Design the piece that joins a vacuum gauge's sensor to its housing, so that the sensor comes out with one hex key. Datum: gauge axis at the housing's end face.

The housing is a sleeve, inside 42.6 by 23.1 with gently bowed sides. It has bosses for M3 countersunk screws (heads 6.72) at x ±17, y 0; their faces can be cut back to suit. The piece must not stand beyond the end face. The sensor's chamber, a 316L tube 19.0 across with a 22.5 collar in front, passes through on the axis and must be permanently fixed and centred. Three 4 mm steel supports for a board will be fixed to the back at (−10.2, 7), (−10.2, −7) and (10.2, 7).

A 100 N pull along the axis passes from the bosses to the chamber. The fitting may reach 80 °C. Quantity: 10,000 a year.

Chamber and supports are best welded on, so the plate is stainless 304. It is laser-cut, then countersunk and reamed in a jig.

The outline follows the sleeve with 0.2 mm play all round, giving 42.2 by 22.7 mm. The centre hole is reamed to 19.05, so the tube is centred within 0.03 mm before welding.

At 2.5 mm thick, the 1.66 mm countersinks leave 0.84 mm of straight hole under the heads, which finish flush. The holes are 3.4 mm for M3.

Each screw passes 50 N to the tube's edge, 7.5 mm away: 375 N·mm on a section about 21.8 wide, or 17 MPa. Above and below the tube only 1.8 mm of plate remains; there the welded tube carries the bending.

The model, in FreeCAD:

```python
"""Base plate."""

import math

import FreeCAD as App
import Part
from FreeCAD import Vector

WIDTH, HEIGHT = 45, 25.5
BOW_R, SIDE_R, CORNER_R = 104, 56, 0.5
WALL = 1.2
PORT_X = 17
SCREW_HEAD = 6.72
SCREW_CLEAR = 3.4
PORTS = [(PORT_X, 0), (-PORT_X, 0)]
PLATE_PLAY = 0.2
PLATE_T, PLATE_HOLE = 2.5, 19.05  # reamed, to centre the chamber for its weld


def section(inset=0):
    """The housing's outline, drawn in by inset."""
    side_r, bow_r = SIDE_R - inset, BOW_R - inset
    side_x, bow_y = WIDTH / 2 - SIDE_R, HEIGHT / 2 - BOW_R
    side_centre, bow_centre = Vector(side_x, 0, 0), Vector(0, bow_y, 0)

    # centre of the corner arc, tangent inside both the side and the bow
    r1, r2 = side_r - CORNER_R, bow_r - CORNER_R
    d = math.hypot(side_x, bow_y)
    along = (r1**2 - r2**2 + d**2) / (2 * d)
    across = math.sqrt(r1**2 - along**2)
    corner = Vector(
        side_x + (-side_x * along - bow_y * across) / d,
        (bow_y * along - side_x * across) / d,
        0,
    )

    to_side = (corner - side_centre) * (1 / r1)
    to_bow = (corner - bow_centre) * (1 / r2)
    outward = to_side + to_bow
    a = corner + to_side * CORNER_R
    m = corner + outward * (CORNER_R / outward.Length)
    b = corner + to_bow * CORNER_R

    def flip(p):
        return Vector(-p.x, p.y, 0)

    half = [
        Part.Arc(Vector(a.x, -a.y, 0), Vector(side_x + side_r, 0, 0), a).toShape(),
        Part.Arc(a, m, b).toShape(),
        Part.Arc(b, Vector(0, bow_y + bow_r, 0), flip(b)).toShape(),
        Part.Arc(flip(b), flip(m), flip(a)).toShape(),
    ]
    other_half = [e.rotated(Vector(0, 0, 0), Vector(0, 0, 1), 180) for e in half]
    return Part.Face(Part.Wire(half + other_half))


plate = section(WALL + PLATE_PLAY).extrude(Vector(0, 0, -PLATE_T))
plate = plate.cut(Part.makeCylinder(PLATE_HOLE / 2, PLATE_T, Vector(0, 0, -PLATE_T)))

sink = (SCREW_HEAD - SCREW_CLEAR) / 2  # 90 degree countersink
for x, y in PORTS:
    plate = plate.cut(Part.makeCylinder(SCREW_CLEAR / 2, PLATE_T, Vector(x, y, -PLATE_T)))
    plate = plate.cut(Part.makeCone(SCREW_CLEAR / 2, SCREW_HEAD / 2, sink, Vector(x, y, -sink)))

result = plate
Part.show(result)
```
